A toy drone needs a guard on the outer side of each rotor, so that walls meet the guard before the blades. The owner must be able to change it with a small screwdriver. Origin: rotor axis at the arm's seam; x outward along the arm, propeller toward -z; mm.

- Propeller: 110 across, blades between z -23 and -31, hub from z -19. One 1.4 mm screw, driven from the -z side, holds it on.
- Gear case: radius 10.8 at z -8, narrowing to a floor at z -15.8. A nose on the axis goes on to z -18.2, where it is 7.4 across, with 1.5° of draft.
- Screw boss on the case: x 14.6, 3.5 across, face z -8, for a 1.4 mm screw.
- Reach: no more than 75 from the axis.

Design load: a bump at 0.55 m/s, 8 N inward on the middle of the outer edge. Mass counts. 400,000 a year.

A push at the rim, 64 mm out and well below the screw face, tries to prise off whatever holds the guard. So I hold it at two heights: an eye under the screw at z -8, and a ring on the nose at z -16 to -18, 0.07 mm clear a side. Together they take the moment as a couple. The ring is closed, so the owner takes the propeller off first, with the same screwdriver.

Two spokes 75 degrees apart slope down to a bowed rim, which clears the blade tips by 4.6 mm in the middle. A fin under each spoke stiffens it and runs in to the ring. Shallow pockets lighten spokes and rim, and the inside corners are rounded 2 mm where the bending peaks.

It is moulded in ABS, parted along its slope. The slender rim is the weak spot: with spokes and rim 2.2 mm thick, I'd expect it to reach the blades at about 6 N on a slippery wall, short of the 8 N asked. So both are 3.2 mm thick (GUARD_T), with the pockets 0.7 deep, and outside the ring the fins' lower edge lies the same 1 mm lower (the last three heights in FIN_EDGE). If it stayed up, the spokes would be no deeper, and hardly stiffer up and down. This way their bending stiffness grows about in step with the thickness or faster, which puts contact at about 6 x 3.2 / 2.2 = 8.7 N. That has to be tested. The extra millimetre adds about 0.6 g to each guard.

The part in CadQuery (millimetres):

```python
"""Propeller guard. A fin under each spoke runs in to a ring on the gear case's nose: ring and eye take a bump's moment as a couple, and the screw isn't prised."""

import math
import cadquery as cq

DRAFT = 1.0
PLAY = 0.1
CLEAR_D = 1.6


def polar(r, degrees):
    return r * math.cos(math.radians(degrees)), r * math.sin(math.radians(degrees))


CASE_Z = -15.8
NOSE_D = 7.4
NOSE_DRAFT = 1.5
EAR_X = 14.6
EAR_D = 3.8
GUARD_Z, GUARD_T, GUARD_KNEE, GUARD_SLOPE, GUARD_EDGE = -8, 3.2, 17.5, 18, 0.4
SPOKE_ANGLE, SPOKE_END, SPOKE_W = 37.6, 60.5, (3.6, 2.8)
CORNER_OUT_R, CORNER_IN_R = 2.6, 2  # where the rim meets a spoke
RIM_OUT = [(55.7, 25), (60.5, 15), (63.2, 7), (64, 0)]
RIM_IN = [(52.8, 24.4), (57.2, 14.6), (59.2, 7), (59.7, 0)]
SADDLE_R, SADDLE_H, EYE_T, RING_D, RING_Z = (10.9, 12.9), 4.5, 2.0, 10.2, -18
FIN_W, FIN_EDGE = 1.3, ((4.5, RING_Z), (10.5, RING_Z), (19, -14.8), (26, -15.2), (60.5, -21))  # under each spoke: radius, z
RIM_POCKETS, RIM_POCKET = ((58.9, 14.8, 24), (61.2, 7.2, 11), (61.9, 0, 0)), (1.3, 5.2)  # x, y, turn
TRUSS = (21, 5.3, 7)  # first pocket, pitch, count


def tan(degrees):
    return math.tan(math.radians(degrees))


def peg(d, root, tip, draft=DRAFT):
    """A drafted boss or core pin, d across at its tip."""
    h = abs(tip - root)
    cone = cq.Solid.makeCone(d / 2 + h * tan(draft), d / 2, h, cq.Vector(0, 0, root), cq.Vector(0, 0, tip - root))
    return cq.Workplane(obj=cone)


def guard_ramp(top, bottom):
    """What lies between two offsets of the guard's slope, which is level at the gear case."""
    bend, far = 5, 75
    lines = [[(0, GUARD_Z + z), (GUARD_KNEE + bend / 2, GUARD_Z + z), (far, GUARD_Z + z - (far - GUARD_KNEE - bend / 2) * tan(GUARD_SLOPE))] for z in (top, bottom)]
    return (
        cq.Workplane("XZ")
        .polyline([*lines[1], *lines[0][::-1]])
        .close()
        .extrude(55, both=True)
        .edges("|Y")
        .filter(lambda e: 1 < e.Center().x < far - 1)
        .fillet(bend / 2 / tan(GUARD_SLOPE / 2))
    )


def guard_seat():
    """The gear case and its nose, as the guard fits over them: 0.07 a side on the nose, and clear elsewhere."""
    r, floor = NOSE_D / 2 + 0.07, CASE_Z - PLAY
    mouth = r + (floor - 0.4 - RING_Z) * tan(NOSE_DRAFT)
    profile = [(0, GUARD_Z), (SADDLE_R[0], GUARD_Z), (SADDLE_R[0] - 0.45, -13), (SADDLE_R[0] - 1.7, floor), (mouth + 0.4, floor), (mouth, floor - 0.4), (r, RING_Z), (0, RING_Z)]
    return cq.Workplane("XZ").polyline(profile).close().revolve(360, (0, 0), (0, 1))


def spoke(reach, across):
    (x, y), (u, v) = polar(reach, SPOKE_ANGLE), polar(across, SPOKE_ANGLE + 90)
    return x + u, y + v


def outline(bow, foot, r):
    """A face between a bow and the spokes' sides, symmetrical about x, with corners of radius r at the bow's ends."""
    up = cq.Vector(0, 0, 1)
    side = (bow.startPoint() - foot).normalized().cross(up)
    first, last = bow.paramAt(0), bow.paramAt(1)
    low, high = first, (first + last) / 2
    for _ in range(50):  # the corner's centre is r from both the bow and the side
        u = (low + high) / 2
        inward = bow.tangentAt(u, mode="parameter").cross(up)
        centre = bow.positionAt(u, mode="parameter") + inward * r
        if (centre - foot).dot(side) < r:
            low = u
        else:
            high = u
    bow = bow.trim(u, first + last - u)
    start, middle = centre - side * r, centre - (side + inward).normalized() * r
    end = cq.Vector(start.x, -start.y, 0)
    edges = [
        cq.Edge.makeThreePointArc(start, middle, bow.startPoint()),
        bow,
        cq.Edge.makeThreePointArc(bow.endPoint(), cq.Vector(middle.x, -middle.y, 0), end),
        cq.Edge.makeLine(end, cq.Vector(foot.x, -foot.y, 0)),
        cq.Edge.makeLine(cq.Vector(foot.x, -foot.y, 0), foot),
        cq.Edge.makeLine(foot, start),
    ]
    return cq.Face.makeFromWires(cq.Wire.assembleEdges(edges))


root, tip = SPOKE_W[0] / 2, SPOKE_W[1] / 2
outlines = []
for way, rim in ((1, RIM_OUT), (-1, RIM_IN)):
    half = [spoke(SPOKE_END + (4.2 if way > 0 else 0.2), way * tip), *rim]
    bow = cq.Edge.makeSpline([cq.Vector(x, y, 0) for x, y in half + [(x, -y) for x, y in half[-2::-1]]])
    x, y = spoke(root / tan(SPOKE_ANGLE) + 1, way * root)
    face = outline(bow, cq.Vector(x, y, 0), CORNER_OUT_R if way > 0 else CORNER_IN_R)
    outlines.append(cq.Workplane(obj=cq.Solid.extrudeLinear(face, cq.Vector(0, 0, -40))))

# saddle and eye
sector = cq.Workplane().polyline([(0, 0), spoke(20, 0), (20, 0), (spoke(20, 0)[0], -spoke(20, 0)[1])]).close().extrude(-40)
saddle = (
    cq.Workplane()
    .circle(SADDLE_R[1])
    .extrude(-40)
    .intersect(sector)
    .union(cq.Workplane().center(EAR_X - 1, 0).slot2D(2 + EAR_D, EAR_D).extrude(-40))
)
plan = (
    outlines[0]
    .cut(outlines[1])
    .union(saddle)
    .cut(cq.Workplane().circle(SADDLE_R[0] - 1).extrude(-40))
    .cut(cq.Workplane().center(EAR_X, 0).circle(CLEAR_D / 2).extrude(-40))
)

# pockets that lighten the spokes and the rim
truss = cq.Workplane()
for k in range(TRUSS[2]):
    at = TRUSS[0] + k * TRUSS[1]
    wide, lean = root + (tip - root) * at / SPOKE_END - 0.8, (-1) ** k * 0.7
    corners = [spoke(at - 2.2 - lean, -wide), spoke(at + 2.2 + lean, -wide), spoke(at + 2.2 - lean, wide), spoke(at - 2.2 + lean, wide)]
    truss = truss.polyline(corners).close()
    truss = truss.polyline([(x, -y) for x, y in corners[::-1]]).close()
pocket = cq.Sketch().rect(*RIM_POCKET).vertices().fillet(0.5)
spots = {(x, s * y): cq.Location((x, s * y, 0), (0, 0, 1), s * turn) for x, y, turn in RIM_POCKETS for s in (-1, 1)}
truss = (
    truss.extrude(-40)
    .union(cq.Workplane().placeSketch(*[pocket.moved(spot) for spot in spots.values()]).extrude(-40))
    .intersect(guard_ramp(1, -0.7))
)

(near, _), (far, low) = FIN_EDGE[0], FIN_EDGE[-1]
fin_root = FIN_W / 2 + (GUARD_Z - low + 1) * tan(2)
fin_section = (
    cq.Workplane("YZ", origin=(near - 1, 0, 0))
    .polyline([(-fin_root, GUARD_Z), (-FIN_W / 2, low - 1), (FIN_W / 2, low - 1), (fin_root, GUARD_Z)])
    .close()
    .extrude(far - near + 2)
)
fin = (
    cq.Workplane("XZ")
    .polyline([*FIN_EDGE, (far + 0.5, low + 1.5), (far + 0.5, GUARD_Z), (near, GUARD_Z)])
    .close()
    .extrude(2, both=True)
    .edges("|Y")
    .filter(lambda e: near + 1 < e.Center().x < far - 1)
    .fillet(6)
    .intersect(fin_section)
)
fins = (
    fin.rotate((0, 0, 0), (0, 0, 1), -SPOKE_ANGLE)
    .union(fin.rotate((0, 0, 0), (0, 0, 1), SPOKE_ANGLE))
    .intersect(guard_ramp(-0.7 * GUARD_T, -30))
    .union(peg(RING_D, CASE_Z - PLAY, RING_Z))
)

# collar: carries the spokes' twist to the eye
collar_sector = (
    cq.Workplane(origin=(0, 0, GUARD_Z - GUARD_T))
    .polyline([(0, 0), polar(20, -SPOKE_ANGLE - 5), (20, 0), polar(20, SPOKE_ANGLE + 5)])
    .close()
    .extrude(GUARD_T - SADDLE_H, taper=DRAFT)
)
collar = (
    cq.Workplane(origin=(0, 0, GUARD_Z - GUARD_T))
    .circle(SADDLE_R[1])
    .extrude(GUARD_T - SADDLE_H, taper=DRAFT)
    .intersect(collar_sector)
)

guard = (
    plan.intersect(guard_ramp(0, -GUARD_T))
    .edges()
    .filter(lambda e: e.Length() > GUARD_T + 0.5 and e.positionAt(0.5).Length > 30 and abs(e.tangentAt(0.5).z) < 0.9)
    .fillet(GUARD_EDGE)
    .cut(truss)
    .union(collar)
    .union(fins)
    .cut(guard_seat())
    # seat of the screw's head
    .cut(peg(EAR_D + 0.2, GUARD_Z - SADDLE_H - 1, GUARD_Z - EYE_T).translate((EAR_X, 0, 0)))
)

result = guard
```
